A water probe hangs from its cable, and this piece closes the rear of its ABS tube and carries the cable gland, in fresh or salt water at 0 to 40 °C and up to 2 bar; 5,000 are needed a year. Measured inward from the tube's rear rim, the tube is 25 mm outside and 20 inside, narrowing by about 0.5 degrees a side, and a circuit board begins at 8.6. The gland has an M12 x 1.5 thread 8 long and a 15 mm face that presses a 12 x 1 O-ring; before it goes in, the probe is filled with epoxy through its opening, and the finished probe, under 2 N in weight, is drawn up through 30 mm holes in tank lids.

Pressure pushes this cap onto the tube: 0.2 N/mm² x 491 mm² = 98 N. A flange 25 across and 2 thick takes that on the tube's rim, at 98 / 177 mm² = 0.55 MPa, and finishes flush with the tube. Its outer edge is rounded by 1.5, so it catches less on a lid on the way up.

ABS is chosen because the tube is ABS, and solvent cement then joins the two. The spigot is 19.8 mm at its root and tapers, leaving a gap of about 0.1 for the cement. It reaches 7.5 into the tube and stops 1.1 short of the board.

The flange and spigot together are long enough for the gland's 8 mm of thread, which an unscrewing core forms in the mould. The same opening takes the epoxy. At its mouth a recess 14.6 across and 0.8 deep squeezes the 1 mm O-ring by 20% when the gland's face comes down.

The model, in FreeCAD:

```python
"""Probe end cap: z = 0 is the flange's outer face, and z runs into the tube, whose rear rim lies at z = 2."""

import FreeCAD as App
import Part
from FreeCAD import Vector

PROBE_D = 25
END_T, END_L, GLAND_THREAD, GLAND_THREAD_L = 2, 9.5, 12, 8  # M12 x 1.5 gland


def turned(*profile):
    """A profile of (r, z), revolved about z."""
    points = [Vector(x, 0, z) for x, z in profile]
    face = Part.Face(Part.makePolygon(points + points[:1]))
    return face.revolve(Vector(0, 0, 0), Vector(0, 0, 1), 360)


r, bore = PROBE_D / 2, GLAND_THREAD / 2
cap = turned((bore + 1.3, 0), (r, 0), (r, END_T), (9.92, END_T), (9.8, END_L), (8.25, END_L), (8.15, GLAND_THREAD_L + 0.5), (bore, GLAND_THREAD_L + 0.5), (bore, 0.8), (bore + 1.3, 0.8))
rim = [e for e in cap.Edges if e.BoundBox.ZMax < 0.1 and e.BoundBox.XMax > r - 0.1]
cap = cap.makeFillet(1.5, rim)

result = cap
Part.show(result)
```
